A flat connector panel closes the back of a robot's base and must keep out dust and splashes, yet come off for service. It sits 0.7 mm off a milled frame 11 mm wide, whose outline, measured from the centre line and the table, is 118.7 mm wide at 19 mm height and 113.3 mm at 131 mm, then slopes in to 91.3 mm at the top, 150 mm up; the panel is 0.5 mm smaller all round. Six M3 screws pass through at 51 mm to each side, at heights of 27, 77 and 127 mm. Design the seal for that gap, 400 a year.

The gap is narrow and the screws are few, so the seal must be soft. Closed-cell foam, 1 mm thick, is squeezed by 30% to fill 0.7 mm, and it does not soak up water.

The outside follows the panel's edge, so no foam shows. The inside lies 10.5 mm in from the frame's outline, which gives a band 10 mm wide that stops 0.5 mm short of the opening.

At mid-height a screw lies only about 3.6 mm from the band's inner edge, and its 3.4 mm hole would leave about 1.9 mm of foam there. The two screws at that height therefore get a rounded ear of 4.2 mm radius, which keeps 2.5 mm of foam on the inner side of the hole; the other four have about 3 mm without one.

The piece is flat and of one thickness, so it is cut whole from sheet. One closed ring has no joints to leak.

The model, in CadQuery:

```python
"""Panel gasket."""

import math
import cadquery as cq

FOAM = 1
DRAFT = 1.2
CLEARANCE = 3.4
FOOT_TOP = 19
BOX_HALF = 58
BOX_TOP = 150
BOX_BEVEL = (11, 19)
PANEL_SPOTS = [(y, z) for y in (-51, 51) for z in (27, 77, 127)]
EAR = 4.2


def box_outline():
    """The rear box, seen from behind."""
    half = BOX_HALF - (BOX_TOP - FOOT_TOP) * math.tan(math.radians(DRAFT)) / 2
    foot = 2 * BOX_HALF - half
    right = [(foot, FOOT_TOP), (half, BOX_TOP - BOX_BEVEL[1]), (half - BOX_BEVEL[0], BOX_TOP)]
    return [*right, *[(-y, z) for y, z in right[::-1]]]


def box_plate(by, radius):
    """The outline with every side moved in and its corners rounded, as thick as the foam."""
    return (
        cq.Workplane("XY")
        .polyline(box_outline())
        .close()
        .offset2D(-by)
        .extrude(FOAM)
        .edges("|Z")
        .fillet(radius)
    )


def discs(d):
    return cq.Workplane("XY").pushPoints(PANEL_SPOTS).circle(d / 2).extrude(FOAM)


def make_panel_gasket():
    """A flat seal round an opening, with an ear at each screw that lies nearer to the opening than the ear's radius."""
    opening = box_plate(10.5, 3).cut(discs(2 * EAR))
    return box_plate(0.5, 2).cut(opening).cut(discs(CLEARANCE))


result = make_panel_gasket()
```
